Four of these hold the two decks of a small drone 23 mm apart; 3,200 are needed a year.

Take the lower deck's face as datum, with the upper deck's face at 23 mm. At each end an M2 screw comes through the deck and reaches 5 mm into the part. The deck holes are 2.2 mm. A soft sleeve at least 6 mm across is pushed over the part along its whole length and needs at least 1 mm of wall all round. The sleeve grips by friction, so the surface must let it slide on without tearing.

In a hard landing up to 40 N may pass along one of them. The lower screw goes in first, before the sleeve, and someone has to hold the part against turning while it is tightened. Mass counts on every piece of this aircraft.

A 1 mm sleeve wall inside 6 mm allows 4 mm at most. I choose 3.5 mm, which leaves 1.25 mm for the sleeve and 0.75 mm of metal round the M2 thread. At the threads the area is about 6.5 mm², so 40 N gives only 6 MPa. Strength is no issue, and 6061-T6 bar is light and turns well.

The post is faced to 23 mm. Each end is drilled 8.5 mm deep and tapped for 6.5 mm, so a screw reaching 5 mm never bottoms and the tap has room for chips. The middle stays solid.

A straight knurl from 1 to 5 mm from each end gives fingers or pliers a hold while the lower screw is tightened. Its ridges run lengthwise, so the sleeve slides along them. It is the same at both ends, so the post has no wrong way up. Chamfers of 0.2 mm lead the sleeve on. The post is anodised after machining.

CAD program (CadQuery, mm):

```python
"""Post. Knurled round standoff; like its threads, the two knurls are drawn plain."""

import cadquery as cq

BAY_H = 23
M2 = 2
M2_PITCH = 0.4
POST_D, POST_THREAD, POST_DRILL, POST_CHAMFER = 3.5, 6.5, 8.5, 0.2

post = cq.Workplane("XY").circle(POST_D / 2).extrude(BAY_H)
post = post.faces("|Z").edges().chamfer(POST_CHAMFER)
for end in (">Z", "<Z"):
    post = post.faces(end).workplane(origin=(0, 0, 0)).cboreHole(M2 - M2_PITCH, M2, POST_THREAD, POST_DRILL)

result = post
```
